- The lower half of a universal joint. It grips the spline shaft that turns a robot's tool, and lets it go in an overload.
- Datum: joint centre, z down the shaft.
- Cross: 6 mm trunnions along y in closed needle cups, 10 mm outside and 9 long, backs at 19.5 mm; a 1 mm circlip behind each. Washers 16 x 1 mm lie on faces 22 mm apart.
- The other yoke's two ears, 16 mm wide, stand at 90° to this axis; the joint must bend 62°.
- Spline shaft: 16 mm, hollow, its end at z 24, with a slot for a 4 mm cross pin at z 33. A guide rod inside it hangs on the same pin.
- A sliding sleeve comes up to z 39.
- Torque 7.5 Nm peak. The shaft must hold to 1.4 kN of pull and slip by 1.6 kN.
- 150 a year.

The grip must be adjustable, so the yoke has a screw clamp and no bond. A clamp that holds 1.4 kN on an 8 mm radius also holds 11 Nm, above the 7.5 Nm peak, so the shaft doesn't creep in work.

The yoke is turned from 7075 to 44 mm and bored 16 mm for the shaft, 15 mm deep. It ends at z 39, where the sleeve may come. A cross cut at z 25 and a lengthwise slit free one half of the end as a jaw on a 5 mm hinge. One M5 screw closes it. The slit runs in the plane of the ears, so each ear stays backed by the solid half.

The cross pin slides through the jaw and is pressed into the solid side. It drives the slotted shaft and carries the guide rod.

The ears have an 8 mm radius, and the throat lies 22 mm from the joint's centre. With chamfered inner edges they pass the other yoke at 62°. Grooves 1.1 mm wide take the circlips.

The model, in build123d:

```python
"""Shaft yoke. Clamped on the spline's shaft; the cross pin drives it by the slot in its end, and carries the guide rod."""

import math
from build123d import *

LEAD = 0.5
CLEAR = {3: 3.4, 4: 4.5, 5: 5.5, 6: 6.6, 8: 9.0}
COUNTERBORE = {4: 8, 5: 10, 6: 11, 8: 15}
DOWEL_D = 6
DOWEL_PRESS = 0.02
NEEDLES, CUP_WALL = (6, 10, 9), 0.5  # closed drawn cup needle bearing BK0609: bore, outside and length
CUP_SEAT_D = NEEDLES[1] - 0.02  # 10 R7, as light alloy needs
YOKE_D, YOKE_GAP = 44, 22
UPPER_EARS = (8, 22)
EAR_INSIDE, EAR_CROWN = 6.5, 5  # from the pins' axis to the chamfers on an ear's inner edges and on its tip
TRUNNION_R = DOWEL_D / 2  # all four trunnions are pressed in until they stop on a pin through the cross's middle
TRUNNION_L, TRUNNION_ROOM = 15, 1  # a trunnion ends short of its cup's floor, which bears no thrust
CUP_BACK = TRUNNION_R + TRUNNION_L + TRUNNION_ROOM + CUP_WALL  # the circlips behind the cups hold them in
CUP_CLIP = dict(t=1, groove=10.4, width=1.1, ring=1.4, lug=3.2, gap=2.9, hole=1.2)  # DIN 472
CUP_GROOVE_TOP = CUP_BACK + CUP_CLIP["t"]
CUP_LEAD = 0.8  # at the crown of an ear; a quarter of it is left at the sides
CLAMP_L, CLAMP_CUT_Z, CLAMP_CUT_W, CLAMP_SLIT_Z, CLAMP_SLIT_W = 39, 25, 2, 26.7, 2.5
CLAMP_SCREW_Z, CLAMP_SCREW_R, CLAMP_SEAT, CLAMP_HINGE = 33, 12, 6, 5
YOKE_PIN_D = 4
SHAFT_YOKE_BORE = 12
SPLINE_D = 16
SPLINE_TOP = 24
DOWN = (Align.CENTER, Align.CENTER, Align.MAX)
X = (1, 0, 0)
BACK_Z = (0, 0, -1)


def polar(radius, angle):
    return radius * math.cos(math.radians(angle)), radius * math.sin(math.radians(angle))


def facing(origin, normal):
    """The mouth of a hole on a face that looks along normal."""
    return Plane(origin, z_dir=normal).location


def top(z):
    return Pos(0, 0, z)


def underside(z):
    return Pos(0, 0, z) * Rot(0, 180, 0)


def outline(points, plane=Plane.XY):
    """A face through points; a third number rounds that corner."""
    with BuildSketch(plane) as sketch:
        Polygon(*[p[:2] for p in points], align=None)
        for x, y, radius in (p for p in points if len(p) == 3):
            fillet(sketch.vertices().sort_by_distance((x, y, 0))[0], radius)
    return sketch.sketch


def half_section(points):
    """The half section of a round piece about z, from (diameter, z) points."""
    return outline([(d / 2, z) for d, z in points], Plane.XZ)


def drilled(diameter, depth):
    Cylinder(diameter / 2, depth, align=DOWN, mode=Mode.SUBTRACT)


def countersunk(diameter):
    Cone(0, diameter / 2, diameter / 2, align=DOWN, mode=Mode.SUBTRACT)


def seat(diameter, depth, lead=LEAD):
    """A bore that something fits, with its lead-in."""
    drilled(diameter, depth)
    if depth > diameter / 2:
        countersunk(diameter + 2 * lead)
    else:
        Cone(diameter / 2 - lead, diameter / 2 + lead, 2 * lead, align=DOWN, mode=Mode.SUBTRACT)


def counterbored(size, sink, depth):
    drilled(COUNTERBORE[size], sink)
    drilled(CLEAR[size], depth)


def ear_tip(ears):
    return -ears[0] - LEAD


def ear_outline(ears, side):
    """An ear seen along the yoke, on the pins' axis x; its inner edges are chamfered to pass the other yoke's."""
    radius, inner, outer = ears[0], YOKE_GAP / 2, YOKE_D / 2 + 1
    half = [(inner, EAR_INSIDE), (inner + radius - EAR_INSIDE, radius), (outer, radius)]
    return [(side * x, side * y) for x, y in [*half, *((x, -y) for x, y in reversed(half))]][::-1]


def cut_ears(angle, ears):
    """Leaves two ears with their cup seats and circlip grooves; the axis of their pins lies at angle from x."""
    (radius, throat), tip = ears, ear_tip(ears)
    across = Plane.YZ.rotated((0, 0, angle))
    with BuildSketch(Plane.XY.offset(throat).rotated((0, 0, angle))) as waste:
        Circle(YOKE_D)
        for side in (1, -1):
            Polygon(*ear_outline(ears, side), align=None, mode=Mode.SUBTRACT)
    extrude(waste.sketch, YOKE_D, BACK_Z, mode=Mode.SUBTRACT)
    with BuildSketch(across) as beyond:
        Rectangle(YOKE_D, YOKE_D, align=(Align.CENTER, Align.MAX))
        Circle(radius, mode=Mode.SUBTRACT)
    extrude(beyond.sketch, YOKE_D, both=True, mode=Mode.SUBTRACT)
    revolve(half_section([(YOKE_D + 2, 1 - EAR_CROWN), (YOKE_D + 2 * (tip + EAR_CROWN), tip), (YOKE_D + 2, tip)]), Axis.Z, mode=Mode.SUBTRACT)
    for side in (across.location, across.location * underside(0)):
        with Locations(side * top(YOKE_D / 2)):
            seat(CUP_SEAT_D, YOKE_D / 2, CUP_LEAD)
        with Locations(side * top(CUP_GROOVE_TOP)):
            drilled(CUP_CLIP["groove"], CUP_CLIP["width"])


def cut_clamp():
    """Frees half of the hub's end as a clamp, open at +y and slit on to a thin hinge; both ears, on y, stay backed by the other half.
    Screw and cross pin come from +x; the pin slides through the clamp and is pressed into the hub."""
    with Locations((0, 0, CLAMP_CUT_Z)):
        Box(YOKE_D, 2 * YOKE_D, CLAMP_CUT_W, align=(Align.MIN, Align.CENTER, Align.MIN), mode=Mode.SUBTRACT)
    with BuildSketch(Plane.XY.offset(CLAMP_SLIT_Z)) as slit:
        with Locations((0, CLAMP_HINGE)):
            SlotOverall(YOKE_D, CLAMP_SLIT_W, rotation=90)
    extrude(slit.sketch, CLAMP_L, mode=Mode.SUBTRACT)
    with Locations(facing((YOKE_D / 2, CLAMP_SCREW_R, CLAMP_SCREW_Z), X)):
        counterbored(5, YOKE_D / 2 - CLAMP_SEAT, YOKE_D / 2)
        drilled(5, YOKE_D)
    with Locations(facing(*radially(YOKE_D, 0, CLAMP_SCREW_Z))):
        seat(YOKE_PIN_D, YOKE_D / 2)
        drilled(YOKE_PIN_D - DOWEL_PRESS, YOKE_D)


def clamp_yoke_profile():
    return [(YOKE_D, ear_tip(UPPER_EARS)), (YOKE_D, CLAMP_L - LEAD), (YOKE_D - 2 * LEAD, CLAMP_L)]


def radially(diameter, angle, z):
    return (*polar(diameter / 2, angle), z), (*polar(1, angle), 0)


with BuildPart() as yoke:
    revolve(half_section([(0, ear_tip(UPPER_EARS)), *clamp_yoke_profile(), (0, CLAMP_L)]), Axis.Z)
    cut_ears(90, UPPER_EARS)
    with Locations(top(CLAMP_L)):
        seat(SPLINE_D, CLAMP_L - SPLINE_TOP)
        drilled(SHAFT_YOKE_BORE, CLAMP_L - UPPER_EARS[1])
    cut_clamp()

result = yoke.part
```
